This lid closes the vacuum chamber of a window cleaning robot and carries fan, battery and main board. Datum: robot's middle, X along, Y across, Z from the glass.

- Chamber: 78.6 wide inside, wall 1.5 thick, round ends centred at X ±75, a bay 35 wide round each motor, foam joint under Z 39, 3 kPa vacuum. Screws: (-26.5, 46), (-78.5, 47), (-116.5, -20), (-55, -46) and the same turned half round.
- Inside, gearboxes reach Z 45. Motors, 27.7 thick, lie along Y at Z 38: at X -52 from Y 21 toward +Y, and at X 52 from Y -21 toward -Y. They leave at Y ±56 through 32.4 round seals.
- Fan on top, at the middle: its turning inlet is 27.6 across, from Z 45.8 up, and the wheel above that is 70.4 across, from Z 48.3 up. The housing has a 74.4 bore, seat at Z 47.5, screws (±18, ±42.3).
- Board underside Z 52.5: screws (47, 34), (47, -10), (102, 24), (90, -32).
- Battery 30 x 56 x 22 at X -90, stuck down with 1 mm foam tape.
- A 2.5 bore tube to a pressure sensor, from (29, 32).
- Long leads, of 1.3 and 1.5 wires, pass along both edges, within a cover whose inside is at Y ±65.

50,000 a year.

The vacuum pulls on about 170 cm², some 51 N at 3 kPa, so 2 mm of ABS is enough with a rounded edge and a few low ribs. Injection moulding puts all the mounts for fan, board and battery in one piece.

The top lies at Z 47.5, with its inside at 45.5, just over the gearboxes. Only the motors need more height, so each gets its own round hump, open at the tail for the seal.

Leakage at the fan's inlet costs suction. The hole is 28.6 mm, 0.5 mm clear of the inlet all round. A raised ring of 74 mm centres the fan housing about that hole.

Four bosses carry the board. Ribs 7 mm high keep the battery from sliding. A nipple of 3.2 mm takes the sensor's tube, which stretches over it. Four forks at the edges hold the leads away from the cover. Everything draws straight up or down, so the mould has no slides.

The part in build123d (millimetres):

```python
"""Chamber lid, in the robot's frame. An end's frame has its origin at the centre of that round end and its X toward the fan."""

import math
from build123d import *

DISC_X = 75                      # centres of the round ends from the middle
BODY_W = 135
BODY_L = 2 * DISC_X + BODY_W
WALL = 2
THIN = 1.6                       # tines of the forks
DRAFT = 0.6                      # bosses, ribs and cored holes
ROOT_R, WALL_R = 0.6, WALL / 2   # inside corners of mouldings: at ribs, bosses and thin walls, and between full walls
SHUT_OFF = 3                     # edges of openings in which the mould's halves shut on each other
BIG_PILOT = 2.3
BIG_CLEAR = 3.2
BIG_BOSS = 6
SMALL_PILOT = 1.75
SMALL_BOSS = 4.6
MOTOR_X = 23
AXLE_Z = 38
CHAMBER_R, SADDLE_R, BAY_Y, FLANGE_W = 38, 16.2, 52, 4
LID_Z = 39
LID_TOP = 47.5
HUMP_FROM = 17.5
LID_SCREWS = [(48.5, 46), (-3.5, 47), (-41.5, -20), (20, -46)]            # in an end's frame
NIPPLE_AT, NIPPLE_D, NIPPLE_BORE, NIPPLE_H = (29, 32), 3.2, 1.4, 7
FORKS = [((-55, -56), (-55, -48.5)), ((0, -51), (0, -41)), ((-26.5, 59), (-26.5, 48.5)), ((55, 58), (55, 48.5))]
FORK_GAP, FORK_H = 1.6, 8
EYE_D = 25
PLATE_T = 1.3
FAN_R = 39
FAN_SCREWS = [(sx * 18, sy * 42.3) for sx in (-1, 1) for sy in (-1, 1)]
BATTERY_X = -90
BATTERY = (30, 56, 22)
MAIN_Z = 52.5
MAIN_SCREWS = [(47, 34), (47, -10), (102, 24), (90, -32)]
UP = (Align.CENTER, Align.CENTER, Align.MIN)
CUT = Mode.SUBTRACT
ORIGIN = [(0, 0)]
ENDS = [Pos(-DISC_X, 0, 0), Pos(DISC_X, 0, 0) * Rot(0, 0, 180)]


def level(z):
    return Plane.XY.offset(z)


def tan(degrees):
    return math.tan(math.radians(degrees))


def both_ends(places):
    """Places given in an end's frame, at both ends of the robot."""
    return [(side * (x - DISC_X), side * y) for side in (1, -1) for x, y in places]


def posts(places, root, tip, d, mode=Mode.ADD, draft=DRAFT):
    """Drafted bosses or cored bores from height root to height tip, d across at the tip."""
    with Locations([Pos(x, y, root) * Rot(180 * (tip < root), 0, 0) for x, y in places]):
        Cone(d / 2 + abs(tip - root) * tan(draft), d / 2, abs(tip - root), align=UP, mode=mode)


def rounds(places, z0, z1, d, mode=Mode.ADD):
    with Locations([(x, y, z0) for x, y in places]):
        Cylinder(d / 2, z1 - z0, align=UP, mode=mode)


def holes(places, z0, z1, d):
    rounds(places, z0, z1, d, CUT)


def lead_ins(places, z, d, into, size=0.3):
    """Chamfers the mouths of holes that run from height z upward (into = 1) or downward (-1)."""
    with Locations([Pos(x, y, z) * Rot(180 * (into < 0), 0, 0) for x, y in places]):
        Cone(d / 2 + size, d / 2 - size, 2 * size, align=UP, mode=CUT)


def pilots(places, mouth, floor, d):
    """Drafted holes for thread-forming screws, d across at the mouth."""
    posts(places, mouth, floor, d - 2 * abs(floor - mouth) * tan(DRAFT), CUT)
    lead_ins(places, mouth, d, 1 if floor > mouth else -1)


def bars(lines, z, width, round_ends=False):
    """A sketch of straight strips, each between two points."""
    with BuildSketch(level(z)) as strips:
        for a, b in lines:
            a, b = Vector(a), Vector(b)
            with Locations(Pos((a + b) / 2) * Rot(0, 0, math.degrees(math.atan2((b - a).Y, (b - a).X)))):
                if round_ends:
                    SlotCenterToCenter((b - a).length, width)
                else:
                    Rectangle((b - a).length, width)
    return strips.sketch


def ribs(lines, root, tip, width):
    """Drafted ribs from height root to height tip, width thick at the root."""
    faces = [bars([line], root, width).face() for line in lines]
    with BuildPart() as blades:
        extrude(faces, amount=abs(tip - root), dir=(0, 0, math.copysign(1, tip - root)), taper=DRAFT)
    add(blades.solids())


def inside_corners(part):
    """The edges at which two faces of a part meet in a sharp hollow."""
    sides = {}
    for face in part.faces():
        for edge in face.edges():
            sides.setdefault(edge, []).append((face.normal_at(edge @ 0.5), edge % 0.5))
    return ShapeList(edge for edge, ((normal, along), *others) in sides.items() if others and normal.cross(along).dot(others[0][0]) > 0.3)


def corners_from(part, z):
    """The inside corners of what stands on the floor at height z, and those that rise from there."""
    return inside_corners(part).filter_by(lambda edge: z - 0.01 < min(v.Z for v in edge.vertices()) < z + WALL_R + 0.01)


def profile(points, plane=Plane.XZ):
    """A closed outline; a third number rounds that corner."""
    with BuildSketch(plane) as outline:
        Polygon([p[:2] for p in points], align=None)
        for x, y, radius in (p for p in points if len(p) > 2):
            fillet(outline.vertices().sort_by_distance((x, y, 0))[0], radius)
    return outline.sketch


def chamber_outline(z, grow):
    """The room under the lid, with a bay for each drive motor, grown outward."""
    with BuildSketch(level(z)) as shape:
        SlotCenterToCenter(2 * DISC_X, 2 * (CHAMBER_R + grow))
        with Locations(both_ends([(MOTOR_X, BAY_Y / 2)])):
            Rectangle(2 * (SADDLE_R + grow), BAY_Y + 2 * grow)
        necks = [v for v in shape.vertices() if abs(abs(v.Y) - CHAMBER_R - grow) < 0.01 and abs(v.X) < DISC_X - 0.1]
        fillet(necks, 6 - grow)
    return shape.sketch


def across(y):
    """An end's plane at y whose normal runs outward along the drive motor, with its origin on the motor's axis."""
    return Plane((MOTOR_X, y, AXLE_Z), x_dir=(1, 0, 0), z_dir=(0, 1, 0))


def lid_body(inset):
    """The chamber lid as a solid, or with inset = WALL the room inside it, which is open at the motors' tails."""
    with BuildPart() as body:
        with BuildSketch(level(LID_Z)):
            SlotCenterToCenter(2 * DISC_X, 2 * (CHAMBER_R + WALL - inset))
        extrude(amount=LID_TOP - inset - LID_Z, taper=1)
        fillet(body.edges().group_by(Axis.Z)[-1], 2.5 - inset)
        with BuildPart(mode=Mode.PRIVATE) as hump:
            with BuildSketch(across(HUMP_FROM)):
                Circle(SADDLE_R + WALL - inset)
            extrude(amount=BAY_Y + FLANGE_W + inset - HUMP_FROM)
            split(bisect_by=level(LID_Z))
            split(bisect_by=Plane((0, HUMP_FROM + inset, LID_Z), z_dir=(0, 1, -tan(2))))
            split(bisect_by=Plane((0, BAY_Y + FLANGE_W + inset, LID_Z), z_dir=(0, -1, -tan(SHUT_OFF if inset else 2))))
            fillet(hump.faces().sort_by(Axis.Y)[0].edges().filter_by(GeomType.LINE, reverse=True), WALL_R + WALL - inset)
        with Locations(ENDS):
            add(hump.part)
    return body.part


ears = [(p, q) for p, q in zip(both_ends(LID_SCREWS), both_ends([(44, 40.5), (2.5, 40.5), (-36.5, -17.5), (20, -40.5)]))]
w, l, _ = BATTERY
with BuildPart() as lid:
    add(lid_body(0))
    extrude(chamber_outline(LID_Z, FLANGE_W), amount=WALL)
    fillet([edge for edge in inside_corners(lid.part) if abs(edge.center().Y) < BAY_Y], WALL_R)
    extrude(bars(ears, LID_Z, 8, round_ends=True), amount=WALL)
    posts(FAN_SCREWS, LID_Z, LID_TOP, BIG_BOSS + 0.4)
    add(lid_body(WALL), mode=CUT)
    holes(both_ends(LID_SCREWS), LID_Z, LID_Z + WALL, BIG_CLEAR)
    pilots(FAN_SCREWS, LID_TOP, LID_Z + 0.9, BIG_PILOT)
    # fan inlet, and the pilot ring of the fan housing
    revolve(profile([(FAN_R - WALL - 1.2, LID_TOP), (FAN_R - WALL, LID_TOP), (FAN_R - WALL, LID_TOP + 1),
                     (FAN_R - WALL - 0.3, LID_TOP + 1.5), (FAN_R - WALL - 1.2, LID_TOP + 1.5)]), Axis.Z)
    holes(ORIGIN, LID_TOP - WALL, LID_TOP, EYE_D + 2 * PLATE_T + 1)
    # board bosses and the nipple of the pressure tube
    posts(MAIN_SCREWS, LID_TOP - 0.5, MAIN_Z, SMALL_BOSS)
    pilots(MAIN_SCREWS, MAIN_Z, LID_TOP - 0.5, SMALL_PILOT)
    posts([NIPPLE_AT], LID_TOP - 0.5, LID_TOP + NIPPLE_H, NIPPLE_D, draft=1)
    posts([NIPPLE_AT], LID_TOP + NIPPLE_H, LID_TOP - WALL, NIPPLE_BORE, CUT)
    # battery cradle, and low ribs against the vacuum
    sides = [((BATTERY_X + s * (w / 2 + 1), -14), (BATTERY_X + s * (w / 2 + 1), 14)) for s in (-1, 1)]
    stops = [((BATTERY_X + 2, s * (l / 2 + 1)), (BATTERY_X + 12, s * (l / 2 + 1))) for s in (-1, 1)]
    ribs(sides + stops, LID_TOP - 0.2, LID_TOP + 7, 1.3)
    grid = [((-72, y), (-42, y)) for y in (-24, -8, 8)] + [((x, -33), (x, 13)) for x in (-65, -50)]
    extrude(bars(grid, LID_TOP, 1.2), amount=1.5)
    fillet(corners_from(lid.part, LID_TOP).filter_by_position(Axis.X, -BODY_L, -FAN_R - 1), ROOT_R)
    # forks for the leads
    extrude(bars([(root, (x, y + math.copysign(3, y))) for (x, y), root in FORKS], LID_Z, 5), amount=WALL)
    tines = [((x - 2, y + side * (FORK_GAP + THIN) / 2), (x + 2, y + side * (FORK_GAP + THIN) / 2)) for (x, y), _ in FORKS for side in (-1, 1)]
    ribs(tines, LID_Z + WALL - 0.2, LID_Z + WALL + FORK_H, THIN)

result = lid.part
```
